Background: a robot's vacuum tool lifts flat parts of 100 × 75 mm and more, up to 2 kg, with six Ø15 suction cups. This part carries the cups. Datum: the quill's axis.

- Hub above: Ø36, with a Ø10 pilot 3 mm long and four M4 threads on Ø25 at 45°.
- Cups: M5 stems, 4.5 mm long, from below.
- Each cup is fed from above by a push-in fitting with a 4 mm long M5 stem. The fitting's body is 26 mm long and 9 mm wide, and short tubes link the fittings in rows.
- The ejector's bracket stands against the −y edge, at y = −37, on two M4 screws at x = 44 and 56.
- Make 500 a year.

Cup and fitting can share one M5 hole if the plate is thicker than their stems, 4.5 + 4 mm. That sets it at 10 mm, and air needs no other channel. I mill it from 6061 flat bar, 138 × 74 mm, and tap the edge in a jig.

The cups stand in two rows of three. A pitch of 36 mm leaves 10 mm of tube between 26 mm fittings. Rows 50 mm apart keep the fittings 2.5 mm clear of the Ø36 hub. Over the lips the group measures 87 × 65 mm, so it holds the smallest part.

The group sits 27 mm toward −x, which leaves the +x end to the bracket's screw holes. They are drilled 12 mm deep from the edge. In the middle, a Ø10 hole and four Ø4.5 holes take the hub.

CAD program (OpenSCAD, mm):

```openscad
// Cup plate. The quill's axis is z, with z = 0 at the quill's end, 66 mm above the plate's top.

$fn = 96;
eps = 0.01;

// M4 thread pitch and clearance hole
PITCH = 0.7;
CLEAR = 4.5;

// Points spread evenly on a circle.
function ring(pcd, count, start = 0) =
    [for (k = [0 : count - 1])
        let (t = start + 360 * k / count)
        pcd / 2 * [cos(t), sin(t)]];

// The points and their mirror images in the x axis.
function paired(points) = [for (p = points, side = [1, -1]) [p[0], side * p[1]]];

TOOL_Z = -66;
TOOL_T = 10;
TOOL_SPAN = [-76, 62];
TOOL_HALF = 37;
TOOL_PILOT = 10;
TOOL_HOLES = ring(25, 4, 45);
CORNER_R = 2;
CUP_D = 5;
CUPS = paired([[-63, 25], [-27, 25], [9, 25]]);
MOUNT_SCREWS = [44, 56];

// A flat-bottomed hole down from the current place.
module bore(d, depth) {
    translate([0, 0, -depth])
        cylinder(d = d, h = depth + eps);
}

function drilled_depth(depth) = depth + ceil(3 * PITCH);

// A blind thread with its core hole.
module tapped(d, depth) {
    bore(d, depth);
    bore(d - PITCH, drilled_depth(depth));
}

module cut_holes(d, points) {
    for (p = points)
        translate(p)
            circle(d = d);
}

module plate_profile() {
    difference() {
        translate([(TOOL_SPAN[0] + TOOL_SPAN[1]) / 2, 0])
            offset(r = CORNER_R)
                square([TOOL_SPAN[1] - TOOL_SPAN[0] - 2 * CORNER_R,
                        2 * TOOL_HALF - 2 * CORNER_R], center = true);
        cut_holes(TOOL_PILOT, [[0, 0]]);
        cut_holes(CLEAR, TOOL_HOLES);
        cut_holes(CUP_D, CUPS);
    }
}

module carrier() {
    difference() {
        translate([0, 0, TOOL_Z - TOOL_T])
            linear_extrude(height = TOOL_T)
                plate_profile();
        for (x = MOUNT_SCREWS)
            translate([x, -TOOL_HALF, TOOL_Z - TOOL_T / 2])
                rotate([90, 0, 0])
                    tapped(4, 9);
    }
}

carrier();
```
